This is the lower housing of a mini servo that drops into a 24.4 × 11.4 mm tray opening. Datum: centre of the underside, z up, in mm.

- A 24 × 11 cover closes it at z = 15.6. Four 1.2 mm thread-forming screws at x = ±10.6, y = ±4.1 reach down to z = 12.35.
- It seats a deck plate, 22.65 × 9.65, underside at z = 15.0, cleared to Ø2.55 round the screws.
- Below the deck hang a motor (Ø10, 8 across flats, x = −5.5), a potentiometer in its pocket (Ø10.1, 8.9 across flats, x = 5.5, down to z = 11.7) and a 21 × 8.4 board with 2.4 corner cuts, underside at z = 2.2. Parts under the board near x = 1 are 1.1 tall.
- The board must not drop more than 0.2.
- A soft boot, neck 4.5 × 2.4, leaves the +x wall at z = 5.85. It is loaded from above; a tongue 4.39 wide at z = 6.9 and 4.69 at the rim follows it.
- 200,000 a year.

Everything loads from above, so the case is an open tub that one straight core can form. It is injection moulded in PA6 with 0.9 mm walls and 0.6° of draft.

At the rim the wall steps down to 0.6 mm, which makes a ledge 0.6 mm deep for the deck plate. Four corner bosses have 0.95 mm pilots, 4.3 mm deep. The screws enter them by 15.6 − 12.35 = 3.25 mm and do not bottom.

Two floor ribs end at z = 2.05, so the board can drop only 0.15 mm. The floor is at 0.9, which leaves 0.2 mm under the tall parts and just 0.05 mm after that drop. A dish 0.2 mm deep at x = 1 restores the room.

The boot's slot runs up to the rim and opens by 1° a side, so boot and tongue slide in freely. Its sill at z = 4.8 leaves 2.1 mm under the tongue, which squeezes the 2.4 mm neck by 0.3 mm.

The model, in CadQuery:

```python
"""Case."""

import math
import cadquery as cq

LENGTH, WIDTH = 24, 11
SEAM_Z = 15.6
DRAFT = 0.6
WALL = 0.9
LIP, REBATE = 0.6, 0.6  # the wall left at the seam, and the depth of the deck plate's rebate in case and cover alike
CASE_R = 1
EDGE_R = 0.1
SCREW_X, SCREW_Y = 10.6, 4.1
SCREW_PITCH = 0.4
CLEAR_D = 1.4
PILOT_D = 0.95
PILOT_H = 4.3
BOSS_D = 2.4
SCREWS = [(sx * SCREW_X, sy * SCREW_Y) for sx in (-1, 1) for sy in (-1, 1)]
CENTRES = 5.5
PIN_X = 0
MOTOR_X = PIN_X - CENTRES
END_PLAY = 0.15
LEAD_IN = 0.3
INSIDE_R = 0.25
DECK_Z = SEAM_Z - REBATE
RIB_T, RIB_X, RIB_L = 0.6, 8.5, 4
DISH_X, DISH_L, DISH_W, DISH_H = 1, 4, 7.2, 0.2
CAN_L = 10.4
END_CAP_L = 1.6
MOTOR_FOOT_Z = DECK_Z - CAN_L - END_CAP_L
BOARD_T = 0.8
BOARD_Z = MOTOR_FOOT_Z - BOARD_T
LEAD_Z = 5.85
NECK_W = 4.5
NECK_H = 2.4
NECK_SQUEEZE = 0.3
SLOT_H, SLOT_DRAFT = NECK_H - NECK_SQUEEZE, 1


def inside(wall, boss_d):
    """The room within a wall of that thickness, between the four screw bosses."""
    return (
        cq.Sketch()
        .rect(LENGTH - 2 * wall, WIDTH - 2 * wall)
        .push(SCREWS)
        .circle(boss_d / 2, mode="s")
        .reset()
    )


def standing(outline, z, height, taper=DRAFT, edge=0):
    """A body that stands at height z and narrows upward, with its top edge rounded."""
    body = cq.Workplane("XY", origin=(0, 0, z)).placeSketch(outline).extrude(height, taper=taper)
    if edge:
        body = body.edges(">Z").fillet(edge)
    return body


def hanging(outline, z, depth, taper=DRAFT, edge=0):
    """The same, hanging from height z; the outline is symmetric about x."""
    return standing(outline, -z, depth, taper, edge).rotate((0, 0, 0), (1, 0, 0), 180)


def plan(length, width=WIDTH):
    return cq.Sketch().rect(length, width)


def slot_width(z):
    """The lead slot in the case's end wall opens toward the seam."""
    return NECK_W + 2 * (z - LEAD_Z) * math.tan(math.radians(SLOT_DRAFT))


def case_skin():
    return (
        hanging(plan(LENGTH), SEAM_Z, SEAM_Z)
        .edges("not >Z")
        .fillet(CASE_R)
        .edges(">Z")
        .chamfer(EDGE_R)
    )


bosses = cq.Workplane("XY").pushPoints(SCREWS).circle(BOSS_D / 2 + 2 * EDGE_R).extrude(SEAM_Z, taper=DRAFT)
room = hanging(
    plan(LENGTH - 2 * WALL, WIDTH - 2 * WALL), SEAM_Z, SEAM_Z - WALL, edge=INSIDE_R
).cut(bosses)

case = (
    case_skin()
    .cut(room)
    .cut(standing(inside(LIP, BOSS_D), DECK_Z, REBATE, taper=0))
    .cut(hanging(inside(LIP - EDGE_R, BOSS_D + 2 * EDGE_R), SEAM_Z, 2 * EDGE_R, 30))
)

# Two ribs on the floor catch the board, and with it motor and potentiometer, should they slip in the deck plate
for x, length in ((MOTOR_X, WIDTH - 2 * WALL), (RIB_X, RIB_L)):
    rib = standing(plan(RIB_T, length), WALL, BOARD_Z - END_PLAY - WALL)
    case = case.union(rib.translate((x, 0, 0)))

# A shallow dish keeps the floor clear of the tall parts under the board
case = case.cut(hanging(plan(DISH_L, DISH_W), WALL, DISH_H, 45).translate((DISH_X, 0, 0)))

# Slot for the boot, open to the seam, where it has a lead-in
sill, throat = LEAD_Z - SLOT_H / 2, SEAM_Z - LEAD_IN
edge = [(slot_width(sill) / 2, sill), (slot_width(throat) / 2, throat), (slot_width(throat) / 2 + LEAD_IN, SEAM_Z)]
slot = (
    cq.Workplane("YZ", origin=(LENGTH / 2 - 2 * WALL, 0, 0))
    .polyline(edge + [(-y, z) for y, z in reversed(edge)])
    .close()
    .extrude(2 * WALL)
)
case = case.cut(slot)

for x, y in SCREWS:
    pilot = cq.Solid.makeCone(PILOT_D / 2 - 0.04, PILOT_D / 2, PILOT_H, pnt=cq.Vector(x, y, SEAM_Z - PILOT_H))
    mouth = cq.Solid.makeCone(PILOT_D / 2 - 0.05, CLEAR_D / 2, SCREW_PITCH, pnt=cq.Vector(x, y, SEAM_Z - SCREW_PITCH))
    case = case.cut(cq.Workplane(obj=pilot)).cut(cq.Workplane(obj=mouth))

result = case
```
